A ring joins the turning column of a robot arm to the case of its main gearbox. Datum: turning axis and the top joint face; depths are downward, in mm.
- Column, above: a 374 spigot enters 5 deep; eighteen M12 on a 428 circle, the first at 0°, come up through the ring; a 10 mm pin at 190° on that circle.
- Gearbox: its 370 flange sits at depth 45, its 330 body passes below; eighteen M12 on a 352 circle, the first at 10°; a 10 mm pin at radius 177 and 340°.
- Stop bracket at depth 72, under three of the column screws, at 340°, 0° and 20°. It brings 80 kN tangentially at radius 302.
- Zeroing gauge, M12 thread, at radius 250 and 120°, its seat at depth 53.
- Fixed base below: stay above depth 104 between radius 160 and 195, above 95 outside that. The base's end stop outside: stay within radius 272.
- Gear oil inside, splash outside. 800 needed yearly.

The end stop loads this ring hardest: 80 kN × 0.302 m = 24 kN m. Eighteen M12 screws at about 60 kN each, which takes class 10.9, hold 18 × 60 × 0.12 × 0.214 = 28 kN m by friction, so the joint does not lean on its pin.

Three screws are too few for the stop bracket's own joint. Even in class 12.9 at 72 kN each, they hold 3 × 72 × 0.12 = 26 kN of the 80 kN by friction. Then the bracket slips, and since the load acts 97 mm outside the middle of the three, an outer screw takes up to 57 kN in shear, on one side outward against only 5 mm of iron. So before this is made, the bracket's designer must lengthen it to an arc of 97°, under the five screws from 320° to 40°, all of class 12.9, and make it stiff enough to share the load among them. This brings the most that one takes down to 27 kN. Between plain faces it would still slip, since each screw holds only 72 × 0.12 = 9 kN by friction. So a diamond-coated friction shim goes between bracket and ring as well: at a coefficient of about 0.5, each screw holds 72 × 0.5 = 36 kN, more than the 27 kN, and the bracket stays put. The ring suits the longer bracket, since its eighteen screw holes are alike and its lower face is milled all round. Under the bracket that face is kept free of paint and oil, so that the shim can bite.

Ductile iron suits the thick section and the many threads; it is sand cast round one core, with a small second one over the gauge's lug, and milled on both sides. The rim is 456 mm across and 72 mm deep under the screws. Eighteen notches, 33 mm high, take iron out between them. A neck of 390 mm outside runs down round the gearbox to depth 100.

One bore of 374 mm centres the column and a second of 330 mm the gearbox, cut on one axis. An O-ring groove lies in the top face between spigot and screws. Six small holes fix the casting to the machine table; set screws close them against the oil.

The part in CadQuery (millimetres):

```python
"""The ring between column and gearbox. z points up from the floor under the robot; the top joint face is at z = 270, so a depth is 270 - z."""

import math
import cadquery as cq

LEAD_IN = 0.8
STOCK = 3
DOWELS = {6: 16, 8: 20, 10: 30}
DOWEL_GRIP = 0.02
GAUGE_REACH = 45
GAUGE_GAP = 2
GAUGE_LUG_T = 18
PITCH = {4: 0.7, 5: 0.8, 6: 1, 8: 1.25, 10: 1.5, 12: 1.75, 16: 2, 20: 2.5}
CLEAR = {4: 4.5, 5: 5.5, 6: 6.6, 8: 9, 10: 11, 12: 13.5, 16: 17.5, 20: 22}
O_CORD = 2
O_GROOVE = (2.7, 1.6)
TOOLING_D = 6.6  # holes by which the large castings are screwed to the machine's table

R1_BODY_D, R1_FRONT = 330, 49

NOTCH_BOSS_TOP = 170
A1_GAUGE_R = 250
A1_GAUGE_AZIMUTH = 120
A1_GAUGE_Z = NOTCH_BOSS_TOP + GAUGE_GAP + GAUGE_REACH
SKIRT_R, SKIRT_NECK_R, SKIRT_BOTTOM, SKIRT_UNDER, SKIRT_TOP, A1_SEAT_Z, SKIRT_BORE = 228, 195, 170, 198, 270, 225, 374
NOTCHES, NOTCH_WIDTH, NOTCH_TOP, NOTCH_R = 18, 28, 231, 199
COLUMN_RING = 390


def ring_of(tool, r, count, first=0):
    """Copies of a tool on a circle about z, each turned with its place."""
    return cq.Workplane("XY").polarArray(r, first, 360, count).eachpoint(lambda loc: tool.val().moved(loc))


def blind_hole(d, depth, pitch=0):
    """A hole down from z = 0; threads are plain, and the hole ends in the drill's point."""
    r = d / 2
    core = round(d - pitch + 0.01, 1) / 2 if pitch else r
    drilled = depth + 3 * pitch
    points = [(0, 1), (r, 1), (r, -depth)]
    if pitch:
        points += [(core, -depth), (core, -drilled)]
    points.append((0, -drilled - 0.6 * core))
    return cq.Workplane("XZ").polyline(points).close().revolve()


def skirt_casting():
    top, under = SKIRT_TOP + STOCK, SKIRT_UNDER - STOCK
    skirt = (
        cq.Workplane("XZ")
        .polyline([
            (R1_BODY_D / 2 - STOCK, SKIRT_BOTTOM),
            (SKIRT_NECK_R - 1, SKIRT_BOTTOM),
            (SKIRT_NECK_R, under),
            (SKIRT_R - 2, under),
            (SKIRT_R, top),
            (SKIRT_BORE / 2 - 2, top),
            (SKIRT_BORE / 2 - 4, A1_SEAT_Z + STOCK),
            (R1_BODY_D / 2 - 1.5, A1_SEAT_Z + STOCK),
        ])
        .close()
        .revolve()
        .faces("<Z")
        .edges(cq.selectors.RadiusNthSelector(-1))
        .fillet(3)
    )
    notch = (
        cq.Workplane("XY", origin=(0, 0, under))
        .placeSketch(cq.Sketch().rect(52, NOTCH_WIDTH + 2).vertices().fillet(4))
        .extrude(NOTCH_TOP - under, taper=3)
    )
    # the gauge's lug narrows downwards
    lug = (
        cq.Workplane("XY")
        .slot2D(58, 30)
        .extrude(GAUGE_LUG_T, taper=3)
        .rotate((0, 0, 0), (1, 0, 0), 180)
        .translate((A1_GAUGE_R - 14, 0, A1_GAUGE_Z))
        .rotate((0, 0, 0), (0, 0, 1), A1_GAUGE_AZIMUTH)
    )
    return skirt.cut(ring_of(notch, NOTCH_R + 25, NOTCHES, 180 / NOTCHES)).union(lug)


# top face, bore and gearbox seat, with lead-ins at the mouths
bore_r, body_r = SKIRT_BORE / 2, R1_BODY_D / 2
boring = (
    cq.Workplane("XZ")
    .polyline([
        (0, A1_SEAT_Z - R1_FRONT - 1),
        (body_r, A1_SEAT_Z - R1_FRONT - 1),
        (body_r, A1_SEAT_Z - LEAD_IN),
        (body_r + LEAD_IN, A1_SEAT_Z),
        (bore_r, A1_SEAT_Z),
        (bore_r, SKIRT_TOP - LEAD_IN),
        (bore_r + LEAD_IN, SKIRT_TOP),
        (SKIRT_R + 3, SKIRT_TOP),
        (SKIRT_R + 3, SKIRT_TOP + STOCK + 1),
        (0, SKIRT_TOP + STOCK + 1),
    ])
    .close()
    .revolve()
)
under_face = (
    cq.Workplane("XY", origin=(0, 0, SKIRT_UNDER))
    .circle(SKIRT_R + 3)
    .circle(SKIRT_NECK_R + 2)
    .extrude(-STOCK - 1)
)
# the groove for the O-ring
groove = (
    cq.Workplane("XY", origin=(0, 0, SKIRT_TOP - O_GROOVE[1]))
    .circle((COLUMN_RING + O_CORD + O_GROOVE[0]) / 2)
    .circle((COLUMN_RING + O_CORD - O_GROOVE[0]) / 2)
    .extrude(O_GROOVE[1] + 1)
)

# the stop bracket is to be lengthened to hang on the five from 320 to 40 degrees; the face there stays bare for its friction shim
skirt_holes = (
    cq.Workplane("XY", origin=(0, 0, SKIRT_UNDER - 1))
    .polarArray(214, 0, 360, NOTCHES)
    .circle(CLEAR[12] / 2)
    .extrude(SKIRT_TOP - SKIRT_UNDER + 2)
)
tooling_holes = (
    cq.Workplane("XY", origin=(0, 0, SKIRT_BOTTOM - 1))
    .polarArray(175, 0, 360, 6)
    .circle(TOOLING_D / 2)
    .extrude(A1_SEAT_Z + STOCK - SKIRT_BOTTOM + 2)
)
# set screws close the tooling holes against the oil
neck_plug = blind_hole(8, 14, PITCH[8]).rotate((0, 0, 0), (1, 0, 0), 180).translate((0, 0, SKIRT_BOTTOM))
case_thread = blind_hole(12, 24, PITCH[12]).translate((0, 0, A1_SEAT_Z))
dowel_hole = blind_hole(10 - DOWEL_GRIP, DOWELS[10] / 2 + 1)
gauge_azimuth = math.radians(A1_GAUGE_AZIMUTH)
gauge_thread = (
    cq.Workplane("XY", origin=(0, 0, A1_GAUGE_Z - GAUGE_LUG_T - 1))
    .center(A1_GAUGE_R * math.cos(gauge_azimuth), A1_GAUGE_R * math.sin(gauge_azimuth))
    .circle(12 / 2)
    .extrude(GAUGE_LUG_T + 2)
)

result = (
    skirt_casting()
    .cut(boring)
    .cut(under_face)
    .cut(groove)
    .cut(tooling_holes)
    .cut(skirt_holes)
    .cut(ring_of(case_thread, 176, 18, 10))
    .cut(ring_of(neck_plug, 175, 6))
    .cut(ring_of(dowel_hole.translate((0, 0, A1_SEAT_Z)), 177, 1, -20))
    .cut(ring_of(dowel_hole.translate((0, 0, SKIRT_TOP)), 214, 1, 190))
    .cut(gauge_thread)
)
```
